Each of a robot's two sealed camera housings needs a mount that lets the camera be fitted on the bench and then lowered in from above. With x forward from the housing's tilt axis, along its centre line, four posts with M3 threads stand at x −50 and 34, 36 mm to either side. The camera, up to 0.38 kg, has M3 threads in its underside at x −10 and 24, 16 mm to either side. Its lead comes up from below at x −44 on the centre line, with an 8 mm plug and a grommet for a 16 mm hole in 2 mm sheet. The housing is clear for 47 mm to each side and from x −70 to 60; in one of them a motor lies 1 mm below the posts' tops, from x 34 forward. 200 a year.

The camera's screws enter from below and can't be reached inside the housing. A loose plate solves this: the camera is screwed on at the bench, then four screws from above fix the plate to its posts.

A flat piece of 2 mm aluminium is enough for 0.38 kg, and it suits the grommet. Having no flange below, it also passes over the motor with its 1 mm gap. The heads of the camera's screws need more than that, but they end 7 mm behind the motor.

It measures 98 × 86 mm, which leaves 7 mm of metal beyond each screw centre and 4 mm to the housing's clear width on each side. All eight screw holes are 3.4 mm. The 16 mm hole for the lead lies behind the camera, so the plug can be pushed in before the lid closes. One laser-cut shape serves both cameras.

The model, in CadQuery:

```python
"""Camera sled."""

import cadquery as cq

SLED_T = 2
SLED_LEAD_X = -44
SLED_HOLE = 16
SLED_SCREWS, CAMERA_SCREWS = [(x, y) for x in (-50, 34) for y in (-36, 36)], [(x, y) for x in (-10, 24) for y in (-16, 16)]
CLEAR = {2.5: 2.9, 3: 3.4, 4: 4.5, 5: 5.5, 6: 6.6, 8: 9}

x0, x1 = SLED_SCREWS[0][0] - 7, SLED_SCREWS[-1][0] + 7

sled = (
    cq.Workplane("XY")
    .center((x0 + x1) / 2, 0)
    .rect(x1 - x0, 2 * 43)
    .extrude(SLED_T)
    .edges("|Z")
    .fillet(5)
)
sled = (
    sled.faces(">Z")
    .workplane(origin=(0, 0, SLED_T))
    .pushPoints(SLED_SCREWS + CAMERA_SCREWS)
    .hole(CLEAR[3])
    .faces(">Z")
    .workplane(origin=(SLED_LEAD_X, 0, SLED_T))
    .hole(SLED_HOLE)
)

result = sled
```
